Seven full 50 mL conical tubes stand in this lower half of a tube holder, inside a centrifuge bucket of 107 mm bore whose floor lies 64 mm below the datum, the joint with the upper half, and has an R19 corner. One tube is central and six stand on a 36 mm radius from 30 degrees; each is up to 29.3 mm across, with a cone 15 mm long from 27.5 to 5 mm, its tip 61 mm below the datum, and at speed presses down with 1.7 kN while the outer ones pull sideways with about 440 N. The upper half has three tapering notches, 12.4 mm wide and 6.2 mm high, at 0, 120 and 300 degrees, and a lifting rod screws into a 4 × 6 mm M3 insert 20.8 mm from the centre at 180 degrees. Spills must drain, it is autoclaved at 121 C, and 6,000 are made a year.

The thrust should go straight to the bucket's floor. Each tube therefore rests its cone in a cup that stands on the floor, with its tip hanging free over a 5 mm drain. The cup's foot is 14 mm across: 1,700 N over 134 mm² is 13 MPa, even without help from the 3.2 mm fins that join the cups. Polypropylene with 30% glass carries that and bears the autoclave.

A solid block would sink and cool slowly, so the rest is thin: 1.8 mm sleeves that merge where they meet, a skirt that thins from 2.4 mm at the deck to 1.4 mm at its lower edge, and a 3 mm deck, hollow from below with 0.6 degrees of draft. The rim is 106.4 mm across, close enough for the bucket's bore to back the sleeves against the sideways pull.

Three tabs, 12 mm wide and unevenly spaced, let the upper half fit one way only. A 9 mm post holds the insert. A small flat on the side keeps the gate's scar off the bore.

CAD program (CadQuery, mm):

```python
"""Adapter base 50."""

import cadquery as cq
from math import cos, dist, radians, sin, sqrt, tan

PIVOT = 128  # rotor axis to a bucket's swing axis
RADIUS = 189
TIP = PIVOT - RADIUS
FLOOR, FLOOR_R = TIP - 3, 19
BORE_R = 53.5
ADAPTER_R, LEAD_IN = BORE_R - 0.3, 0.5
JOINT_Z, DRAFT = 0, 0.6
DECK_T, SKIRT_T, SLEEVE_T, CELL_R = 3, 2.4, 2.2, 1
SKIRT_END, FOOT_D, CUP_D = -47, 14, 35
FIN_T, FIN_PAST, GATE_FLAT = 3.2, 17, 0.5
TAB_W, TAB_H, TAB_T = 12, 6, 2
TAB_AT = (0, 120, 300)  # spaced so that the top fits one way only
ROD_D = 3
INSERT_D, INSERT_L, POST_D, POST_L = 4, 6, 9, 9  # heat-set insert M3
TUBE = dict(low_d=27.5, tip_d=5, cone=15, hole=30.2, pitch=36)
SLOPE = (TUBE["low_d"] - TUBE["tip_d"]) / 2 / TUBE["cone"]
PITCH_50 = TUBE["pitch"]
LEAN = tan(radians(DRAFT))


def ring(radius, count, start=0):
    return [(radius * cos(radians(start + 360 * k / count)), radius * sin(radians(start + 360 * k / count))) for k in range(count)]


def turned(profile):
    """A body of revolution through corners (r, z)."""
    return cq.Workplane("XZ").polyline(profile).close().revolve(360, (0, 0, 0), (0, 1, 0))


PLACES = ring(PITCH_50, 6, 30) + [(0, 0)]
ROD_AT = (-PITCH_50 / sqrt(3), 0)


def tabs():
    """The wedges by which the rim of an adapter's base keys into its top."""
    outline = [
        (TAB_W / 2, JOINT_Z),
        (TAB_W / 2 - 1, JOINT_Z + TAB_H),
        (1 - TAB_W / 2, JOINT_Z + TAB_H),
        (-TAB_W / 2, JOINT_Z),
    ]
    wedge = cq.Workplane("YZ", origin=(ADAPTER_R - 4, 0, 0)).polyline(outline).close().extrude(5)
    wedges = cq.Workplane("XY")
    for angle in TAB_AT:
        wedges = wedges.add(wedge.rotate((0, 0, 0), (0, 0, 1), angle))
    return wedges.combine()


def neighbours():
    return [(a, b) for i, a in enumerate(PLACES) for b in PLACES[i + 1 :] if dist(a, b) < 1.25 * PITCH_50]


def cells(low, high):
    """The hollows between sleeves and skirt, open below."""
    plate = cq.Workplane("XY", origin=(0, 0, low)).circle(ADAPTER_R - SKIRT_T - CELL_R).extrude(-1)
    for x, y in PLACES:
        sleeve = cq.Workplane("XY", origin=(x, y, low)).circle(TUBE["hole"] / 2 + SLEEVE_T + CELL_R).extrude(-1)
        plate = plate.cut(sleeve)
    return (
        plate.faces(">Z")
        .wires()
        .toPending()
        .offset2D(CELL_R + (high - low) * LEAN)
        .extrude(high - low, combine=False, taper=DRAFT)
    )


def seat():
    """The bore of a place, the cone that carries its tube, and the drain over which the tip hangs free."""
    hole, tip, neck = TUBE["hole"] / 2, TUBE["tip_d"] / 2, JOINT_Z - LEAD_IN
    shoulder = TIP + (hole - tip) / SLOPE
    mouth = hole + (neck - shoulder) * LEAN
    return turned([(0, FLOOR - 1), (tip + 0.1, FLOOR - 1), (tip, TIP), (hole, shoulder), (mouth, neck), (mouth + LEAD_IN, JOINT_Z), (0, JOINT_Z)])


def make_adapter_base():
    top, end, slant = JOINT_Z + TAB_H, SKIRT_END, TAB_H * LEAN
    base = cq.Workplane("XY", origin=(0, 0, end)).circle(BORE_R).extrude(JOINT_Z - end)

    # each tube's cone lies in a finned cup that stands on the bucket's floor
    for a, b in neighbours():
        middle = ((a[0] + b[0]) / 2, (a[1] + b[1]) / 2, end)
        along = (b[0] - a[0], b[1] - a[1], 0)
        fin = (
            cq.Workplane(cq.Plane(origin=middle, xDir=along, normal=(0, 0, -1)))
            .rect(dist(a, b) + 2 * FIN_PAST, FIN_T)
            .extrude(end - FLOOR, taper=DRAFT)
        )
        base = base.union(fin)
    cup = turned([(0, FLOOR), (FOOT_D / 2, FLOOR), (CUP_D / 2, end), (0, end)])
    for x, y in PLACES:
        base = base.union(cup.translate((x, y, 0)))

    drafted = turned([(0, JOINT_Z), (ADAPTER_R, JOINT_Z), (ADAPTER_R - (JOINT_Z - FLOOR) * LEAN, FLOOR), (0, FLOOR)])
    bucket = (
        cq.Workplane("XY", origin=(0, 0, FLOOR))
        .circle(BORE_R)
        .extrude(top - FLOOR)
        .faces("<Z")
        .edges()
        .fillet(FLOOR_R)
    )
    base = base.intersect(drafted.intersect(bucket))

    # keeps the gate's scar off the bucket's bore
    gate = cq.Plane(origin=(GATE_FLAT - ADAPTER_R, 0, JOINT_Z), xDir=(0, 1, 0), normal=(1, 0, LEAN))
    base = base.cut(cq.Workplane(gate).rect(200, 200).extrude(-10))

    base = base.cut(cells(FLOOR, JOINT_Z - DECK_T))

    rim = turned([(ADAPTER_R - TAB_T, JOINT_Z), (ADAPTER_R, JOINT_Z), (ADAPTER_R - slant, top), (ADAPTER_R - TAB_T + slant, top)])
    base = base.union(rim.intersect(tabs()))

    post = turned([(0, JOINT_Z - POST_L), (POST_D / 2 - 0.1, JOINT_Z - POST_L), (POST_D / 2, JOINT_Z), (0, JOINT_Z)])
    base = (
        base.union(post.translate((*ROD_AT, 0)))
        .copyWorkplane(cq.Workplane("XY", origin=(0, 0, JOINT_Z)))
        .pushPoints([ROD_AT])
        .cboreHole(ROD_D + 0.4, INSERT_D, INSERT_L, POST_L)
    )

    bore = seat()
    for x, y in PLACES:
        base = base.cut(bore.translate((x, y, 0)))
    return base


result = make_adapter_base()
```
